- One of two upright walls that run the length of a rail shunter's frame, between the centre bay and a battery bay.
- Datum: middle of the lower edge. All joints are welded.
- End walls: inner faces at ±636 mm.
- Centre floor: 0 to 38 mm up, against the inner face. Battery floor: 89 to 114 mm up, against the outer face. Deck: lies on top, underside 465.6 mm up.
- Crossing the wall near each end: a 32 mm battery connector at 552 mm along, 443 up; cables of 20 and 16 mm at 621 mm along, 392 and 414 up. Foam will seal round them.
- Load: 7.5 kN lengthwise, 678 mm up, plus 6 kN m of bending from the wheels.
- The vehicle pulls by its weight, so mass is welcome. Thickness: up to 40 mm.
- 60 a year, outdoors.

The wall is a single plate of S355, 1,272 × 465.6 mm, plasma-cut and painted with the frame.

The connector and cables could pass through closed holes. But the 20 mm cable runs 5 mm from the end wall, and the connector 6 mm under the deck, so only slivers of plate would be left there. Each opening is therefore a corner notch, 114 mm long and 107 mm deep, which deck and end wall close. Its inner corner has a 15 mm radius. One straight-sided opening also takes a simple foam plug.

Under the notch 358 mm of height remain. The pull acts 499 mm above the middle of that, which makes 3.7 kN m. With the wheels' 6 kN m, a section modulus of 31.75 × 358² / 6 = 679,000 mm³ sees about 15 MPa. Strength would allow a far thinner plate. The 31.75 mm are there for weight: some 140 kg a wall, low in the vehicle.

The part in build123d (millimetres):

```python
"""Spine wall, drawn lying flat: x runs along it, y up it and z through its thickness."""

from build123d import *

T13 = 12.7
T25 = 25.4
T32 = 31.75
WALL_IN = 636
DECK_Z = 725
BAY_Z = 361
SILL_H = 88.9
FRAME_Z = BAY_Z - T25 - SILL_H
DUCT_Z = 650
CELL_L = 198
CELL_PLAY = 0.8
POLE_Y = 55
LEAD_Y = 2.5 * (CELL_L + CELL_PLAY) + POLE_Y
BOTH = (1, -1)


def datum(x, y):
    """A plane for drawing in the machine's own figures, with the piece's origin at (x, y)."""
    return Plane(origin=(-x, -y, 0))


def span(xs, ys, radius=0):
    """A rectangle between two x and two y."""
    with BuildSketch() as sketch:
        with Locations((sum(xs) / 2, sum(ys) / 2)):
            Rectangle(abs(xs[1] - xs[0]), abs(ys[1] - ys[0]))
        if radius:
            fillet(sketch.vertices(), radius)
    return sketch.sketch


def duct_notch(s, spare=0):
    """The way through a spine wall for the harness and a battery lead; it runs out at the top and the end."""
    return span((s * (LEAD_Y - 30 - spare), s * (WALL_IN + 30)), (DUCT_Z - 45 - spare, DECK_Z + 30), 15)


top = DECK_Z - T13
with BuildPart() as wall:
    with BuildSketch(datum(0, FRAME_Z)):
        add(span((-WALL_IN, WALL_IN), (FRAME_Z, top)))
        for s in BOTH:
            add(duct_notch(s), mode=Mode.SUBTRACT)
    extrude(amount=T32)

result = wall.part
```
